For a touch sensor on a round fingertip we need the layer that carries ten conducting rows, 1 mm apart, under a 10 × 10 mm field. It faces outward onto a pressure-sensitive film whose inner side is at 7.8 mm radius, and it backs that film against soft silicone. The rows must also reach ten leads on a surrounding band 20 mm wide, whose inner side is at 7.9 mm radius; all lengths round the finger are measured there. These leads have a 1.8 mm pitch and are joined by conductive tape between 10 and 14.5 mm round the finger from the field's middle. The tape's inner side is also at 7.8 mm radius. The layer may reach inward to 7.6 mm, where its bed in the silicone ends. It is for dry indoor use, 100 a year.

The layer is both wiring and anvil: if it sinks into the silicone, a touch spreads over several rows. I use copper-clad polyester 0.2 mm thick, cut by laser and formed to the finger with its copper outward. It lies between 7.6 and 7.8 mm radius.

Under the sensors it is 11 mm wide, the ten rows with 0.5 mm to spare on each side. It starts 5.5 mm before the field's middle. At 5.7 mm past the middle, just clear of the field, it widens to 20 mm, so the rows can fan out from 1 mm to 1.8 mm pitch. Ten leads at that pitch take 18 mm.

The wide part ends at 14.5 mm, together with the tape. From end to end that is 20 mm on the band's inner side; the film's own middle lies at 7.7 mm radius, so it is cut 19.5 mm long in the flat. Being as wide as the band, it can be lined up by the two pairs of edges, which puts each row over its own lead without further marks.

CAD program (build123d, mm):

```python
"""Row film."""

import math
from functools import cache
from build123d import *

PATCH_WIDE = 20
PATCH_R = 7.9
SENSORS, SENSOR_PITCH = 10, 1  # rows and columns that cross on the fingertip's pad
FILM_T, ROW_T, FILM_WIDE = 0.1, 0.2, SENSORS * SENSOR_PITCH + 1  # the row film is the sensors' stiff backing
FAN_FROM = 5.7
LAP_TO = 14.5


def patch_layer(radius, thick, length, wide):
    """A film bent on that radius, over so much of the band's length."""
    with BuildPart() as layer:
        with BuildSketch(Plane.XZ):
            with Locations((radius + thick / 2, 0)):
                Rectangle(thick, wide)
        revolve(axis=Axis.Z, revolution_arc=math.degrees(length / PATCH_R))
    return layer.part


@cache
def make_row_film():
    """Ten copper rows that face the sensing film, fan out and lap onto their leads. There it is as wide as the band, whose edges line it up.
    The gaps that part the copper into rows are not drawn. Z is the finger's axis; the film starts on +X, and the field's middle lies 5.5 mm round from there"""
    radius, stem = PATCH_R - FILM_T - ROW_T, FILM_WIDE / 2 + FAN_FROM
    with BuildPart() as film:
        add(patch_layer(radius, ROW_T, stem, FILM_WIDE))
        add(Rot(0, 0, math.degrees(stem / PATCH_R)) * patch_layer(radius, ROW_T, LAP_TO - FAN_FROM, PATCH_WIDE))
    return film.part


result = make_row_film()
```
